A crusher's inner jaw swings on a fixed pin, and two of these line its hub, one from each side.

- Hub: 39 mm thick, bored 100 mm.
- Pin: 89.8 mm, hardened and ground. About 0.2 mm of clearance is wanted once everything is fitted.
- Grease comes along a groove in the pin's side, through the whole hub, and must spread all round.
- Outside the hub, each carries a bronze thrust washer with a 106 mm bore, 3.95 mm thick, lying against the hub's face. Nothing else may touch the surface on which the washer runs.
- Load: 570 kN across the pin at a full bite, shared by the two, in slow swings of 30°.
- Dust is kept out by seals, but greasing may be missed now and then.
- 300 a year.

Each takes 285 kN on 21 mm of bearing length: 285,000 / (21 × 90) = 151 MPa. That is too much for bronze, so it is 16MnCr5, turned from tube, case-hardened and ground inside and out to run on the hardened pin.

Under the collar it is 18.5 mm long. Two of them leave a 2 mm gap in the middle of the hub, which works as the grease ring without weakening either one.

The collar sits on the hub's face and stops the bush as it is pressed in. It is 106.08 mm across, to grip the washer, and 3.5 mm high, so it stays 0.45 mm below the running face. Being bored right through, it also adds to the bearing length.

The outside is 100.06 mm for the press fit. The bore is ground to 90.05 mm, since it closes by about 0.05 mm when pressed home. A 2 mm wide neck under the collar lets the grinding wheel run out.

CAD program (CadQuery, mm):

```python
"""Middle bush. Two in the inner jaw's hub, with a gap for grease between them."""

import cadquery as cq

LEAD = 1  # the bush's edges are chamfered by half of this
HUB_BORE = 100
PIN_D = 90
PRESS, CLOSE_IN = 0.06, 0.05  # a bush's bore closes in as it is pressed home
MIDDLE_BUSH_L = 18.5
BUSH_COLLAR = (106, 3.5)
BUSH_NECK = (99, 2)
WASHER_PRESS = 0.08


def revolved(corners):
    """A solid of revolution about z, from corners (radius, z)."""
    return cq.Workplane("XZ").polyline(corners).close().revolve(360, (0, 0), (0, 1))


length = MIDDLE_BUSH_L

bore, r, neck, collar, top, edge = (PIN_D + CLOSE_IN) / 2, (HUB_BORE + PRESS) / 2, BUSH_NECK[0] / 2, (BUSH_COLLAR[0] + WASHER_PRESS) / 2, BUSH_COLLAR[1], LEAD / 2

result = revolved([(bore + edge, -length), (r - edge, -length), (r, edge - length), (r, -BUSH_NECK[1]), (neck, -BUSH_NECK[1]), (neck, 0), (collar, 0), (collar, top - edge), (collar - edge, top),
                   (bore + edge, top), (bore, top - edge), (bore, edge - length)])
```
